A magnetic switch must be held on the side of a small gripper, at a position set on the bench. Heights are from the cylinder's axis.

- The housing has a T-slot: floor at 6.4 mm, 6.6 mm wide up to the lips at 9.9 mm, then a 5.4 mm mouth to the side face at 11.5 mm.
- The switch is a 4 mm round body centred at 8.7 mm, with a 2.8 mm rib up to 11.3 mm.
- The switch's own M2.5 set screw, 2 mm from its front end, presses on the slot's floor and must clamp both pieces. Its key comes from outside.
- The switch's lamp is in the rib's outer face, 6.7 mm behind the screw, and must stay in view.
- Bracket and switch slide in from the rear. The slot is free from the rear face to 21.5 mm ahead of it, where M3 mounting screws cross it, and the screw stands at 17.4 mm.
- 3,000 a year.

The set screw lifts the switch off the slot's floor, so the bracket only has to catch the switch and bear against the lips. One constant section does both, and I extrude it in 6063 and saw it to 16.7 mm.

Its feet are 6.3 mm wide under the lips and its neck 5.1 mm in the mouth, each with 0.3 mm of play for extruded faces. The channel for the switch has the same play: 4.3 mm round, with a 3.1 mm opening for the rib.

Over the screw a bridge 5.7 mm long joins the two sides, with 1.2 mm of metal above the rib and a 2.5 mm hole for the key. Behind the bridge the section is milled down to 10.2 mm. Only the legs remain there, and the rib stays in view. The bridge stands 1 mm proud of the housing.

CAD program (build123d, mm):

```python
"""Switch bracket.

x runs forward from the bracket's own rear end, which stands BRACKET_X ahead of the housing's rear face; y runs outward from the cylinder's axis.
"""

from build123d import *

LEAD = 0.3  # how far the legs rise past the lips' inner faces
BREAK = 0.2  # chamfer on the key's hole
BODY_W = 23
GROOVE_MOUTH, GROOVE_LIP = 5.4, 1.6  # the T-slot's mouth: its width, and the thickness of the lips
GROOVE_W = 6.6
GROOVE_R = 0.2
SWITCH_D = 4
SWITCH_RIB = 2.8
SWITCH_Y, SWITCH_FACE = 8.7, 11.3  # its screw, nipped up to 0.05 N m, lifts it off the slot's floor, and the bracket against the lips
SWITCH_SCREW_X = 17.4
BRACKET_X, BRACKET_L = 4.3, 16.7
BRIDGE_L, BRIDGE_TOP, ACCESS_D = 5.7, 12.5, 2.5
BRACKET_FOOT, BRACKET_PLAY = 6.8, 0.3  # play of extruded faces, to the slot and to the switch
SIDE_Y = BODY_W / 2
LIP_Y = SIDE_Y - GROOVE_LIP
LEGS_TOP = LIP_Y + LEAD
MID = (Align.MIN, Align.CENTER, Align.CENTER)


def bracket_section():
    """The extruded section, y outward from the bore's axis: feet under the lips, a channel for the switch."""
    with BuildSketch(mode=Mode.PRIVATE) as section:
        with Locations((BRACKET_FOOT, 0)):
            Rectangle(LIP_Y - BRACKET_FOOT, GROOVE_W - BRACKET_PLAY, align=MID[:2])
            Rectangle(BRIDGE_TOP - BRACKET_FOOT, GROOVE_MOUTH - BRACKET_PLAY, align=MID[:2])
        fillet([v for v in section.vertices() if abs(v.Y) > GROOVE_MOUTH / 2 or v.X > SIDE_Y], GROOVE_R)
        with Locations((BRACKET_FOOT, 0)):
            SlotCenterToCenter(2 * (SWITCH_Y - BRACKET_FOOT), SWITCH_D + BRACKET_PLAY, mode=Mode.SUBTRACT)
            Rectangle(SWITCH_FACE - BRACKET_FOOT, SWITCH_RIB + BRACKET_PLAY, align=MID[:2], mode=Mode.SUBTRACT)
    return section.sketch


with BuildPart() as bracket:
    extrude(Plane.YZ * bracket_section(), BRACKET_L)
    with Locations((0, LEGS_TOP, 0)):  # behind the bridge only the legs are left
        Box(BRACKET_L - BRIDGE_L, BRIDGE_TOP, GROOVE_W, align=(Align.MIN, Align.MIN, Align.CENTER), mode=Mode.SUBTRACT)
    with Locations(Plane((SWITCH_SCREW_X - BRACKET_X, BRIDGE_TOP, 0), z_dir=(0, 1, 0))):
        CounterSinkHole(ACCESS_D / 2, ACCESS_D / 2 + BREAK, counter_sink_angle=90)

result = bracket.part
```
